Beneath the nose of a small quadcopter, one part holds the tilting camera and a Wi-Fi board. Datum: the flat belly, z up; x from the craft's centre, nose toward -x.

- Belly: flat behind x -53; the chin ahead of it is at z 14. Two screws go up into it at x -37, y ±13.4. The belly has a 26 x 20 mm opening over the board, for air.
- Camera: 17 mm wide, tilt axis at x -62, z 6.9; round back of 6.5 mm radius, front reaching 16 mm. Trunnions 6 mm across end at y ±11.6, each with an O-ring of 1 mm cord. Fingers on the chin close the trunnions' bearings from above.
- It is aimed by hand, stays where it is put, and must stop when looking straight down.
- Board: 24 x 18.6 mm, centred at x -38, underside z -2.5, screws at (-47.6, 7) and (-28.4, -7). It gives off 1.5 W. A 6 mm lens at x -33 looks down. An aerial wire leaves toward the tail.
- Ground at z -11.5.
- 100,000 a year.

Both devices can be fitted before the unit goes on the craft if everything opens upward. So I make a tray with two cheeks in front, moulded in ABS with 1.1 mm walls.

The camera drops into open saddles 6.2 mm wide, which the chin's fingers then close. Each cheek stands 0.8 mm from the camera's side. That squeezes the 1 mm O-ring by a fifth, and the friction holds the aim. The wall behind the camera lies less than 0.2 mm off its round back and stops it when it looks straight down.

The board sits on two small posts, with its lens through a 6.3 mm hole inside a shallow protective ring. Slots in the floor, with the belly's opening above, let air pass the board and take away its heat. The tray's floor is at z -7 and the ring reaches -7.8, which leaves 3.7 mm to the ground. A notch at the rear lets an aerial out.

CAD program (CadQuery, mm):

```python
"""Camera mount. z = 0 is the ground here; the belly, the brief's datum, lies at z = 11.5. x and y are the brief's."""

import math
import cadquery as cq

WALL = 1.1
DRAFT = 1.5  # degrees, outside walls
FINE = 0.6  # degrees, bosses, ribs and bores
SHUT_OFF = 3  # degrees, edges of the openings in which a mould's halves shut on each other
COVE = 0.55
PLAY = 0.2  # between mouldings that move
CLEAR = 1.9
HEAD_ROOM = 3.7
BOSS = 3.8  # takes a screw's thread
WELL = 5.8  # takes a screw's head
SEAT = 1.4  # plastic under a screw's head
TILT_X = -62
TILT_Z = 18.4
BELLY = 11.5
CHIN = 25.5
CHIN_X = -53
CAMERA_W = 17
CAMERA_R = 6.5
TRUNNION = 6
TRUNNION_END = 11.6
ORING_GAP = 0.8
MOUNT_W, MOUNT_Z, MOUNT_END, CHEEK_R = 17.5, 4.5, -18, 8
MOUNT_SCREWS = [(-37, 13.4), (-37, -13.4)]
WIFI_X = -38
WIFI_Z = 9
WIFI_SCREWS = [(-9.6, 7), (9.6, -7)]
FLOW_X, FLOW = 5, 6


def lean(height, degrees):
    return abs(height) * math.tan(math.radians(degrees))


def belt(plane, circles, inset=0):
    """The outline that a belt takes round circles (x, y, radius), anticlockwise."""
    circles = [(x, y, max(r - inset, 0.05)) for x, y, r in circles]
    normals = []
    for (ax, ay, ra), (bx, by, rb) in zip(circles, circles[1:] + circles[:1]):
        normals.append(math.atan2(by - ay, bx - ax) - math.acos((ra - rb) / math.hypot(bx - ax, by - ay)))
    rim = lambda circle, angle: (circle[0] + circle[2] * math.cos(angle), circle[1] + circle[2] * math.sin(angle))
    outline = plane.moveTo(*rim(circles[0], normals[-1]))
    for k, circle in enumerate(circles):
        start, end = normals[k - 1], normals[k]
        if k:
            outline = outline.lineTo(*rim(circle, start))
        outline = outline.threePointArc(rim(circle, start + (end - start) % math.tau / 2), rim(circle, end))
    return outline.close()


def corners(x0, x1, y0, y1, r):
    return [(x0 + r, y0 + r, r), (x1 - r, y0 + r, r), (x1 - r, y1 - r, r), (x0 + r, y1 - r, r)]


def drafted(circles, z0, z1, draft=DRAFT):
    """A belt outline at z0, drawn to z1 with draft."""
    near = belt(cq.Workplane("XY", origin=(0, 0, z0)), circles)
    return belt(near.workplane(offset=z1 - z0), circles, lean(z1 - z0, draft)).loft(ruled=True)


def block(x0, x1, y0, y1, z0, z1, draft=FINE):
    """A rib or window: its rectangle at z0, narrowing toward z1."""
    d = lean(z1 - z0, draft)
    return (
        cq.Workplane("XY", origin=((x0 + x1) / 2, (y0 + y1) / 2, z0))
        .rect(x1 - x0, y1 - y0)
        .workplane(offset=z1 - z0)
        .rect(x1 - x0 - 2 * d, y1 - y0 - 2 * d)
        .loft(ruled=True)
    )


def post(at, z0, z1, d, draft=FINE):
    """A boss or hole: d across at z0, narrowing toward z1; with a negative draft it widens."""
    return cq.Solid.makeCone(
        d / 2, d / 2 - lean(z1 - z0, draft), abs(z1 - z0), cq.Vector(*at, z0), cq.Vector(0, 0, z1 - z0)
    )


def turned(points, at=(0, 0)):
    """A profile of (radius, z) revolved about an upright axis."""
    return cq.Workplane("XZ").polyline(points).close().revolve(360, (0, 0, 0), (0, 1, 0)).translate((*at, 0))


def screw_well(at, outside, seat, top):
    """From below: room for a screw's head up to its seat, and the hole for its shank."""
    return turned(
        [
            (0, outside),
            (HEAD_ROOM / 2 + lean(seat - outside, FINE), outside),
            (HEAD_ROOM / 2, seat),
            (CLEAR / 2, seat),
            (CLEAR / 2, top),
            (0, top),
        ],
        at,
    )


def camera_gap(inset=0):
    """The room between the cheeks. Its rear wall stops the camera when it looks down."""
    half = CAMERA_W / 2 + ORING_GAP + inset - lean(CHIN + 1 - TILT_Z, FINE)
    return drafted(corners(-90, TILT_X + CAMERA_R + 0.08 + inset, -half, half, COVE + inset), CHIN + 1 + inset, 0, draft=-FINE)


def gap_rim(edge):
    """Whether an edge is one where the camera's gap breaks through the mount's front and underside."""
    c = edge.Center()
    return abs(c.y) < 11.5 and c.x < CHIN_X and c.z < CHIN - 0.1 and (c.z < 13 or c.x < TILT_X)


def mount_body(inset=0):
    profile = [
        (TILT_X, TILT_Z, CHEEK_R),
        (CHIN_X + 2, MOUNT_Z + 3, 3),
        (MOUNT_END - 2.4, MOUNT_Z + 2, 2),
        (MOUNT_END - 1, CHIN + 8, 2),
        (TILT_X - CHEEK_R + 1.5, CHIN + 8, 2),
    ]
    radius = COVE if inset else 1.2
    return (
        belt(cq.Workplane("XZ"), profile, inset)
        .extrude(25, both=True)
        .intersect(block(-90, 0, inset - MOUNT_W, MOUNT_W - inset, CHIN + inset, 0, DRAFT))
        .edges()
        .filter(lambda e: abs(e.Center().y) > 15 and e.Center().z < CHIN - 0.1)
        .fillet(radius)
        .cut(camera_gap(inset))
        .edges()
        .filter(gap_rim)
        .fillet(radius)
    )


def mount_step():
    """Where the lower shell's belly lies in the mount."""
    return block(CHIN_X + lean(CHIN - BELLY, DRAFT) - PLAY, 10, -30, 30, BELLY, CHIN + 2, -SHUT_OFF)


def saddles():
    half = (TRUNNION + PLAY) / 2
    slot = [(TILT_X, TILT_Z, half), (TILT_X, CHIN + 4, half + lean(CHIN + 4 - TILT_Z, SHUT_OFF))]
    return belt(cq.Workplane("XZ"), slot).extrude(TRUNNION_END + 0.5, both=True)


def aerial_notch():
    return block(MOUNT_END - 5, MOUNT_END + 1, 9.2, 10.8, BELLY, BELLY - 2.2, SHUT_OFF)


floor = MOUNT_Z + WALL
flow = (WIFI_X + FLOW_X, 0)
wifi_screws = [(WIFI_X + x, y) for x, y in WIFI_SCREWS]

inside = mount_body(WALL)
for at in MOUNT_SCREWS:
    inside = inside.cut(post(at, BELLY, 0, WELL, -FINE))
for at in wifi_screws:
    inside = inside.cut(post(at, WIFI_Z, 0, BOSS - 0.4, -FINE))

mount = mount_body().cut(inside).cut(mount_step()).cut(saddles())
mount = mount.union(
    turned([(0, MOUNT_Z - 0.8), (FLOW / 2 + 1.3, MOUNT_Z - 0.8), (FLOW / 2 + 2.2, MOUNT_Z + 0.1), (0, MOUNT_Z + 0.1)], flow)
)
for at in MOUNT_SCREWS:
    mount = mount.cut(screw_well(at, 0, BELLY - SEAT, BELLY))
mount = mount.cut(
    cq.Workplane("XY", origin=(0, 0, floor - 0.3)).pushPoints(wifi_screws).circle(1.05 / 2).extrude(WIFI_Z - floor + 0.3)
)
mount = mount.cut(cq.Workplane("XY").center(*flow).circle((FLOW + 0.3) / 2).extrude(floor))

slots = [(x, y) for x in (-42.5 - 2.2, -42.5 + 2.2, -24) for y in (-3.6, 0, 3.6)]
slots += [(x, side * 13) for x in (-48, -43.5, -30.5, -26) for side in (1, -1)]
mount = mount.cut(cq.Workplane("XY", origin=(0, 0, MOUNT_Z)).pushPoints(slots).slot2D(3, 1.3).extrude(WALL))
mount = mount.cut(aerial_notch())

result = mount
```
